A gripper's soft palm must give way by 3 mm when an apple pushes it in the open hand, and a sensor must see it move. You design its rod, 500 a year. Stations run rearward from the collar's face, with the palm out.

- The palm screws on at station −24 with an M4 stud 6 mm long.
- A PTFE bush of 14 mm bore guides the rod from 0.8 to 10.8.
- Three fixed 2.5 mm pins, 120° apart at station 5, reach in to radius 3.7. They stop the rod both ways and keep it from turning.
- A spring, 9.5 mm outside and 20.75 mm long as fitted, pushes the rod forward from a 10 × 1 mm washer against those pins.
- A 3 × 1 mm magnet sits at station 3.5, 34° from one pin.
- With the hand shut, a 10 mm nut comes in from behind as far as station 6.5, a 10.8 mm ring on it as far as 7.4, and a slide as far as 11.2.

The push is below 1 N. Wet surroundings.

Spring, washer, pins and the visiting nut all want the same space, so the rod is a tube: turned from 6061-T6.

It is 13.88 mm outside, for an easy slide in the bush, and ends at station 10.8, 0.4 mm short of the slide's nearest point. The 10.6 mm bore houses the spring and stops at station −18. That leaves a 6 mm floor, tapped M4 right through for the stud. From station 7 back, the bore opens to 11.2 mm so that the nut's ring can enter.

Three slots, 5.5 mm long and 2.7 mm wide, let the 2.5 mm pins pass: 5.5 − 2.5 gives the 3 mm of travel, and the flanks stop the rod from turning. The magnet lies in a pocket 1.24 mm deep, just below the surface so that it can't rub the bush. Only 0.4 mm of wall is left beneath it.

The model, in FreeCAD:

```python
"""Palm rod."""

import math
import FreeCAD as App
import Part
from FreeCAD import Vector

FINGERS = (0, 120, 240)
LEAD_IN = 0.3
SLIP = 0.025
BUSH_END = 10.8
ROD_R = 6.94
ROD_Z, ROD_FLOOR, ROD_BORE, ROD_MOUTH, ROD_MOUTH_Z, PALM_TRAVEL = -24, -18, 5.3, 5.6, 7, 3
CROSS_ANGLE = 48
CROSS_Z = 5
CROSS_D = 2.5
STUD_D = 4
PALM_MAGNET_ANGLE = 82
PALM_MAGNET_D = 3
PALM_MAGNET_Z = 3.5
PALM_MAGNET_FLOOR = 5.7


def polar(r, angle):
    return r * math.cos(math.radians(angle)), r * math.sin(math.radians(angle))


def half_section(profile):
    """The face to revolve: a profile of (radius, station)."""
    points = [Vector(r, 0, z) for r, z in profile]
    return Part.Face(Part.makePolygon(points + points[:1]))


def slot(length, width, z, depth):
    """A slot along the axis, centred at that station, cut outward along x."""
    r = width / 2
    low, high = z - length / 2 + r, z + length / 2 - r
    wire = Part.Wire([
        Part.LineSegment(Vector(0, r, low), Vector(0, r, high)).toShape(),
        Part.Arc(Vector(0, r, high), Vector(0, 0, high + r), Vector(0, -r, high)).toShape(),
        Part.LineSegment(Vector(0, -r, high), Vector(0, -r, low)).toShape(),
        Part.Arc(Vector(0, -r, low), Vector(0, 0, low - r), Vector(0, r, low)).toShape(),
    ])
    return Part.Face(wire).extrude(Vector(depth, 0, 0))


ROD_PROFILE = [(STUD_D / 2, ROD_Z), (ROD_R - LEAD_IN, ROD_Z), (ROD_R, ROD_Z + LEAD_IN),
               (ROD_R, BUSH_END - LEAD_IN), (ROD_R - LEAD_IN, BUSH_END), (ROD_MOUTH, BUSH_END), (ROD_MOUTH, ROD_MOUTH_Z + LEAD_IN),
               (ROD_BORE, ROD_MOUTH_Z), (ROD_BORE, ROD_FLOOR), (STUD_D / 2, ROD_FLOOR)]
ROD_SLOT_W, ROD_MAGNET_ANGLE = CROSS_D + 0.2, PALM_MAGNET_ANGLE - CROSS_ANGLE

rod = half_section(ROD_PROFILE).revolve(Vector(0, 0, 0), Vector(0, 0, 1), 360)
finger_slot = slot(PALM_TRAVEL + CROSS_D, ROD_SLOT_W, CROSS_Z - PALM_TRAVEL / 2, 2 * ROD_R)
for a in FINGERS:
    rod = rod.cut(finger_slot.rotated(Vector(0, 0, 0), Vector(0, 0, 1), a))
rod = rod.cut(Part.makeCylinder(PALM_MAGNET_D / 2 + SLIP, 3,
                                Vector(*polar(PALM_MAGNET_FLOOR, ROD_MAGNET_ANGLE), PALM_MAGNET_Z),
                                Vector(*polar(1, ROD_MAGNET_ANGLE), 0)))

result = rod
Part.show(result)
```
